A small wound stator and a sensor board measure the speed and angle of a servo motor. One part has to hold both, centred on the shaft. Datum: its seat on the motor's rear shield, rearward.
- Shield: 30 pilot bore, 3 deep; three M3 screws with 7 mm washers on radius 37.5, at 30°, 150° and 270°; free room 82.5 across.
- Wound stator: 56 across, 8 long, from 13 to 21, glued in. Its coils stand 3.3 out at each end, within 49 across.
- A 2 mm grooved pin at 270° must clock that stator.
- Board: at 27, on three M3 screws at radius 30.8, at 90°, 210° and 330°.
- A turning hub 18 across passes through the middle.
- Stacked fits leave an angle error of about 4°, to be trimmed out at assembly.
- 3,000 a year.

Concentric seats call for turning, and 6061-T6 aluminium is light and leaves the magnetic field alone. Round bar is the stock: the floor reaches in to a 24 hole, so a tube would save only some drilling there, and the wider bores behind it have to be turned out either way.

A 2.5 long spigot of 29.95 centres the part in the shield. Its flange is 81.5 across and 3 thick, with three curved slots 3.4 wide. They let it turn 11° each way, well over the 4° of error, before the screws clamp it.

The barrel is 67 outside, so the washers clear it by 0.5. Inside, a 56 bore takes the stator down to a shoulder at 13; below that the bore is 52, which clears the coils. The 24 hole leaves 3 round the hub.

The board's threads go into the barrel's 5.5 rim. Only about 1.2 of wall is left beside them, enough for a light board. A reamed radial hole at 17, the middle of the stator, takes the pin.

The part in build123d (millimetres):

```python
"""Tacho carrier."""

import functools
import math
from build123d import *

flange_t = 15
housing_l = 190
housing_at = flange_t
shield_at = housing_at + housing_l
spigot_play = 0.05
small_tapping = (8, 10)
shield_hub_end = 14
shield_hole = 30
carrier_screw_r = 37.5
three_ways = (30, 150, 270)
sheet_t = 0.5
tacho_d = 56
tacho_sheets = 16
tacho_at = 232
index_d = 2
index_angle = 270
carrier_at = shield_at + shield_hub_end
carrier_l, carrier_d, carrier_flange_d, carrier_floor = 27, 67, 81.5, 3
carrier_hole, carrier_spigot_l, carrier_room = 24, 2.5, 52
phasing_w, phasing_span = 3.4, 22  # trims 11 degrees each way; the stacked fits leave about 4
board_screw_r = 30.8
board_screw_angles = (90, 210, 330)


def polar(r, angle):
    return r * math.cos(math.radians(angle)), r * math.sin(math.radians(angle))


def lean(depth, angle):
    return depth * math.tan(math.radians(angle))


def chamfered(*corners):
    """A path of (r, z); a third number chamfers that corner."""
    path = []
    for k, (r, z, *size) in enumerate(corners):
        for other in (corners[k - 1], corners[(k + 1) % len(corners)]) if size else ():
            share = size[0] / math.dist((r, z), other[:2])
            path.append((r + (other[0] - r) * share, z + (other[1] - z) * share))
        if not size:
            path.append((r, z))
    return path


def blend(before, corner, after, radius):
    """Start, middle and end of the arc that rounds a corner."""
    a, b = (before - corner).normalized(), (after - corner).normalized()
    angle = math.radians(a.get_angle(b)) / 2
    return corner + a * radius / math.tan(angle), corner + (a + b).normalized() * radius * (1 / math.sin(angle) - 1), corner + b * radius / math.tan(angle)


def outline(corners, plane=Plane.XZ):
    """A face through the corners; a third number rounds that corner."""
    points = [Vector(*c[:2]) for c in corners]
    turns = [blend(points[k - 1], p, points[(k + 1) % len(points)], c[2]) if len(c) > 2 else (p,) for k, (p, c) in enumerate(zip(points, corners))]
    lines = [Edge.make_line(a[-1], b[0]) for a, b in zip(turns, turns[1:] + turns[:1]) if (a[-1] - b[0]).length > 1e-6]
    face = Face(Wire(lines + [Edge.make_three_point_arc(*t) for t in turns if len(t) == 3]))
    return plane * (face if face.normal_at().Z > 0 else -face)


@functools.cache
def tapped(d, pitch, thread, depth):
    """A blind tapped hole from z = 0 down, with its tap drill and the drill's point."""
    core = (d - pitch) / 2
    with BuildPart() as hole:
        revolve(outline([(0, 0), (d / 2, 0), (d / 2, -thread), (core, -thread), (core, -depth), (0, -depth - lean(core, 20))]), Axis.Z)
    return hole.part


DOWN = (Align.CENTER, Align.CENTER, Align.MAX)
tacho_l = tacho_sheets * sheet_t
tacho_seat = tacho_at - carrier_at
carrier_profile = chamfered(
    (carrier_hole / 2, -carrier_spigot_l, 0.3), ((shield_hole - spigot_play) / 2, -carrier_spigot_l, 0.5), ((shield_hole - spigot_play) / 2, 0), (carrier_flange_d / 2, 0, 0.3), (carrier_flange_d / 2, carrier_floor, 0.3),
    (carrier_d / 2, carrier_floor), (carrier_d / 2, carrier_l, 0.3), (tacho_d / 2, carrier_l, 0.5), (tacho_d / 2, tacho_seat), (carrier_room / 2, tacho_seat), (carrier_room / 2, carrier_floor), (carrier_hole / 2, carrier_floor, 0.3))
CARRIER_INDEX = Plane(origin=(*polar(carrier_d / 2, index_angle), tacho_seat + tacho_l / 2), z_dir=(*polar(1, index_angle), 0))

with BuildPart() as carrier:
    revolve(outline(carrier_profile), Axis.Z)
    # Slots, so that the carrier can be turned for phasing
    with BuildSketch():
        with PolarLocations(0, 3, three_ways[0]):
            SlotArc(CenterArc((0, 0), carrier_screw_r, -phasing_span / 2, phasing_span, mode=Mode.PRIVATE), phasing_w)
    extrude(amount=carrier_floor, mode=Mode.SUBTRACT)
    with Locations(*[(*polar(board_screw_r, a), carrier_l) for a in board_screw_angles]):
        add(tapped(3, 0.5, *small_tapping), mode=Mode.SUBTRACT)
    # Reamed 2 H7 for the pin that clocks the stack to the board's screws
    with Locations(CARRIER_INDEX):
        Cylinder(index_d / 2, (carrier_d - tacho_d) / 2 + 1, align=DOWN, mode=Mode.SUBTRACT)

result = carrier.part
```
